Two toothed belts run side by side in a robot's wrist, round pulleys of equal size that turn at different speeds. Something must keep them from touching, and both pulleys are open on the sides that face each other.

Take the outer face of the 1 mm shim on the 10 mm shaft as datum. The first pulley's teeth end at −1 mm and its belt at −1.5. The second pulley is keyed to the shaft; its teeth begin at +1.5 mm and its belt at +2. An end screw clamps it toward the shim. The backs of both belts run at 23.8 mm radius, and the wrist's wall is at 37.5 mm. The shaft turns at up to 5,400 rpm. The belts push sideways with a few newtons. One per robot, 200 a year.

The gap between shim and second pulley is 1.5 mm, so a flat disc of that thickness fills it and is clamped by the end screw. It needs no fastening of its own.

At 50 mm diameter it stands 1.2 mm above the belts' backs, enough to stop an edge from climbing over, and stays 12.5 mm off the wall. It serves as the missing rim for both pulleys. It turns with the second, and the shim holds it 1 mm off the first, which has another speed.

The bore is 10.3 mm. It slides over the shaft easily, and 0.15 mm off centre does no harm to so light a disc. I cut it by laser from S235 sheet; aluminium would wear sooner under a rubbing belt. It is tumbled so that no burr cuts the belts, then zinc-plated.

The part in build123d (millimetres):

```python
"""Guide disc."""

from build123d import *

PULLEY_RIM_R = 25
GUIDE_DISC = 1.5


def spin(profile, plane=Plane.XY, mode=Mode.ADD):
    """Revolves a closed list of (radius, height) about the plane's normal."""
    outline = Wire.make_polygon([plane.from_local_coords((r, 0, z)) for r, z in profile])
    return revolve(Face(outline), Axis(plane.origin, plane.z_dir), mode=mode)


def sleeve(bore, d, z0, z1, plane=Plane.XY, mode=Mode.ADD):
    return spin([(bore / 2, z0), (d / 2, z0), (d / 2, z1), (bore / 2, z1)], plane, mode)


d = 2 * PULLEY_RIM_R
bore = 10.3
length = GUIDE_DISC

with BuildPart() as piece:
    sleeve(bore, d, 0, length)

result = piece.part
```
